A robot joint's round aluminium housing is closed by a thin plastic cap, and the joint between them has to keep out dust and splashes to IP54.

- Housing: outside diameter 150 mm, wall 4.5 mm. Its rim is cut on a plane slanted by 10° from square to the axis.
- Cap: the same outside diameter, wall 2.5 mm, cut on the same slant.
- The cap's six screws pull it onto pillars, not onto the rim, which leaves an even gap of 1.3 mm.
- The cap is slightly rough and may bow if it is pushed hard.
- It is taken off for service and put back, and the seal should go back with it.
- 120 joints a year.

The gap is set by the pillars, so the seal only has to fill it softly. Solid rubber would push the thin cap up between its screws. I choose closed-cell foam rubber, 2 mm thick, which the 1.3 mm gap squeezes by about a third. That is enough to follow a rough cap and still recover when it is opened.

A round tube cut at 10° shows an oval, so a round ring would not fit. The outside is 152.3 × 150 mm and the inside 143.2 × 141 mm, each long axis being the tube's diameter divided by cos 10°. This covers the housing's whole 4.5 mm wall, so the cap's thinner wall lands on foam even if it sits a little off centre.

The ring is cut flat from sheet by laser, and no die has to be paid for.

CAD program (CadQuery, mm):

```python
"""Large gasket."""

from math import cos, radians
import cadquery as cq

r = 75
wall = 4.5
room_r = r - wall
CAP_SLANT = 10
GASKET_T = 2

outer, inner = [(y / cos(radians(CAP_SLANT)), y) for y in (r, room_r)]

ring = cq.Workplane("XY").ellipse(*outer).ellipse(*inner).extrude(GASKET_T)

result = ring
```
